A pasta machine's two rollers are geared together outside its right leg plate. This part carries both rollers' right-hand bearings and locks the gap knob. Positions are (back, up) in mm from the knob's axis; heights are from the leg plate's outer face.

- Bearings: flanged bushes, 10 mm outside, at (0, 0) and (26.24, −0.14), flanges inward. Each takes 750 N, pushing them apart; their spacing sets the gap.
- Gears: 30.7 mm across the tips, from 0.5 to 8 mm high. One is centred on the second bearing; the other circles the first at 0.9 mm.
- Frame: M6 tie rods at (−27.5, −10.5) and (51.5, −1.5), nuts on top.
- Knob: a 2.5 mm pin at 14 mm radius, with ten stops 18° apart, from 135° clockwise to −27° seen from outside. Torque 3 N·m.
- Cover: rests at height 10.7 mm, on two M3 screws at (±12.7, −14.1).
- Greased, under a cover. 50,000 a year, fitted without adjustment.

The gears must pass underneath, so the part is a bridge: a flat top with its underside 9.2 mm up, and two bent walls ending in feet under the tie-rod nuts.

Both bearings sit in the flat top, in holes that are reamed in one jig before the bushes go in. The force between the rollers stays in that flat as tension, so neither the bends nor the play on the rods alters their spacing. Each seat bears 750 / (10 × 1.5) = 50 MPa, which 1.5 mm DC01 steel takes.

The ten lock holes are 2.65 mm, with 1.7 mm of metal between them. The pin's 3,000 / 14 = 214 N presses on a hole's edge with 57 MPa.

A 1.5 mm sheet is thin for an M3 thread, so collars are drawn 1.3 mm inward, which gives 2.8 mm of thread. They stand clear of the gear tips.

A progressive die pierces, cuts and bends the plate, piercing every other lock hole at a time. Nickel protects it.

The model, in OpenSCAD:

```openscad
/* Index plate. A bridge over the sheeter gears. Its flat top holds the ten index holes and the right bearings of both rollers,
so it alone sets the gap at this end, and the dough's force stays out of its walls.
Drawn in its place in the machine: x runs back, y up and z outward. The knob's axis is at KNOB, the leg plate's outer face at z = PLATE_OUT. */

$fn = 96;

eps = 0.01;

INNER = 75;  // inner face of the plates
OUTER = 89;  // outer face of the covers
PLATE_T = 1.2;
PLATE_OUT = INNER + PLATE_T;
COVER_T = 0.6;
DIMPLE_DEPTH = 1.5;
SEAT = OUTER - DIMPLE_DEPTH;  // under the heads of the cover screws
ROD_HOLE = 6.2;
LEG_TOP = 127;
PIN_BUSH_D = 10;
SHEETING_D = 25;
LEAST_GAP = 0.35;
THROW = 0.9;
SETTINGS = 10;
SETTING_STEP = 18;
KNOB = [5.5, 101.5];
SWEEP = (SETTINGS - 1) * SETTING_STEP;
THROW_ANGLE = SWEEP / 2 - 90;
ADJUSTABLE = KNOB + THROW * [cos(THROW_ANGLE), sin(THROW_ANGLE)];
DRIVEN = ADJUSTABLE + [SHEETING_D + LEAST_GAP, 0];
SHEETER_RODS = [[-22, 91], [57, 100]];
INDEX_T = 1.5;
INDEX_R = 14;
INDEX_PIN_D = 2.5;
INDEX_COLLAR = 1.3;
INDEX_OUT = SEAT - COVER_T;
INDEX_IN = INDEX_OUT - INDEX_T;
INDEX_WALLS = [-13.5, 48.4];
INDEX = [[-28.5, 82, 6.9], [24, 82, 4], [44, 93, 4], [62.8, 93, 6], [62.8, 107, 6], [44, 107, 4], [20, 119.5, 8],
         [-9.5, 119.5, 8], [-9.5, 98, 1], [-28.5, 98, 6.9]];

function round_knob(radius, angle) = KNOB + radius * [cos(angle), sin(angle)];

PIN_ANGLE = 135;
INDEX_HOLES = [for (k = [0 : SETTINGS - 1]) round_knob(INDEX_R, PIN_ANGLE - k * SETTING_STEP)];
LEG_SCREWS = [round_knob(19, 228), round_knob(19, 312)];

function xy(corner) = [corner[0], corner[1]];

// Points of the arc that rounds a corner (x, y, radius) between its neighbours.
function corner_arc(before, corner, after) =
    let (
        way_in = xy(corner) - xy(before),
        way_out = xy(after) - xy(corner),
        radius = corner[2],
        heading = atan2(way_in[1], way_in[0]),
        turn = atan2(cross(way_in, way_out), way_in * way_out),
        side = sign(turn),
        start = xy(corner) - radius * tan(abs(turn) / 2) * way_in / norm(way_in),
        centre = start + side * radius * [-sin(heading), cos(heading)],
        steps = ceil($fn * abs(turn) / 360)
    )
    [for (i = [0 : steps])
        let (a = heading + turn * i / steps)
        centre + side * radius * [sin(a), -cos(a)]];

// A prism from its corners (x, y, radius).
module rounded(corners, height) {
    n = len(corners);
    linear_extrude(height)
        polygon([for (i = [0 : n - 1])
            each corner_arc(corners[(i + n - 1) % n], corners[i], corners[(i + 1) % n])]);
}

// The space under a bent sheet, rounded at its bends.
module under(start, end, walls, thickness) {
    margin = 10;  // past the ends of the sheet and below z = 0
    offset(r = thickness) offset(delta = -thickness)
        offset(r = -2 * thickness) offset(delta = 2 * thickness)
            union() {
                translate([start - margin, -margin])
                    square([end - start + 2 * margin, PLATE_OUT + margin]);
                translate([walls[0] + thickness / 2, 0])
                    square([walls[1] - walls[0] - thickness, INDEX_IN]);
            }
}

// A sheet that is bent up and down again at two walls, at an inner radius of one thickness.
// It runs past start and end, to be trimmed to its outline.
module bent(start, end, walls, thickness) {
    translate([0, LEG_TOP, 0])
        rotate([90, 0, 0])
            linear_extrude(LEG_TOP)
                difference() {
                    offset(delta = thickness) under(start, end, walls, thickness);
                    under(start, end, walls, thickness);
                }
}

INDEX_OPENINGS = [[SHEETER_RODS, ROD_HOLE], [[KNOB, DRIVEN], PIN_BUSH_D], [INDEX_HOLES, INDEX_PIN_D + 0.15],
                  [LEG_SCREWS, 3]];

difference() {
    union() {
        intersection() {
            bent(INDEX[0][0], INDEX[3][0], INDEX_WALLS, INDEX_T);
            rounded(INDEX, OUTER);
        }

        // drawn collars, tapped M3
        for (p = LEG_SCREWS)
            translate([p[0], p[1], INDEX_IN - INDEX_COLLAR])
                cylinder(d = 3 + INDEX_T, h = INDEX_COLLAR + eps);
    }

    for (opening = INDEX_OPENINGS, p = opening[0])
        translate(p)
            cylinder(d = opening[1], h = OUTER);
}
```
